Needed: the seat for the motor of a small propeller car, on top of two posts. Datum: midway between the posts, y toward the propeller.

- Posts: 2 mm thick in x, 10 mm long in y, at x ±12.5. One M2 screw goes down into each at y 0.
- Motor: 20 mm wide and 25 mm long, centred on the datum, lying on a flat about 11 mm wide.
- A strap over the motor has feet out to x ±15, from y −7.5 to 2.5, held by the same screws. It presses the motor down with up to 130 N, permanently.
- In front, a cell holder begins at y −9.5, with its top 4.5 mm below the posts' top. Cells 14.5 mm thick must tilt out past the platform.
- The circuit should stay in view.
- Dry rooms; 20,000 a year.

The strap's steady pull governs this plate. Half of 130 N acts at each edge of the motor's flat, 5.9 mm inside a post. On a plate 24 mm long and 4 mm thick that gives 65 × 5.9/64 = 6 MPa. The usual limit for acrylic under a steady load is about 10 MPa. At 2 mm it would be 65 × 5.9/16 = 24 MPa, and the plate would probably craze; 3 mm would still leave 11 MPa. Even the 4 mm plate deserves a long test for crazing.

The thickness asks something of the neighbours. The two screws must be M2 × 10, 2 mm longer than a 2 mm plate would need, to reach as deep into the posts, and I ask that of the designer who picks them. The motor and its propeller also sit 2 mm higher than on a 2 mm plate. The posts keep their height, and so does the room over the cells.

Clear acrylic keeps the wiring in view, and laser cutting suits a plain outline with two 2.2 mm holes. The 30 mm width matches the strap's feet and leaves 1.4 mm of material outside each hole.

Lengthwise I stop at 24 mm, so the motor overhangs by 0.5 mm at each end. The front edge then covers only 2.5 mm of the cell holder, and a cell can tilt past it. Corners of 4 mm radius take the points off for the cells and for fingers.

The model, in CadQuery:

```python
"""Platform."""

import cadquery as cq

SCREW_HOLE = 2.2
SHEET = 4  # thickness, for the strap's steady pull
TOWER_PITCH = 25
PLATFORM_W = 30
PLATFORM_L = 24
PLATFORM_R = 4

platform = (
    cq.Workplane("XY")
    .rect(PLATFORM_W, PLATFORM_L)
    .extrude(SHEET)
    .edges("|Z")
    .fillet(PLATFORM_R)
    .cut(
        cq.Workplane("XY")
        .pushPoints([(-TOWER_PITCH / 2, 0), (TOWER_PITCH / 2, 0)])
        .circle(SCREW_HOLE / 2)
        .extrude(SHEET)
    )
)

result = platform
```
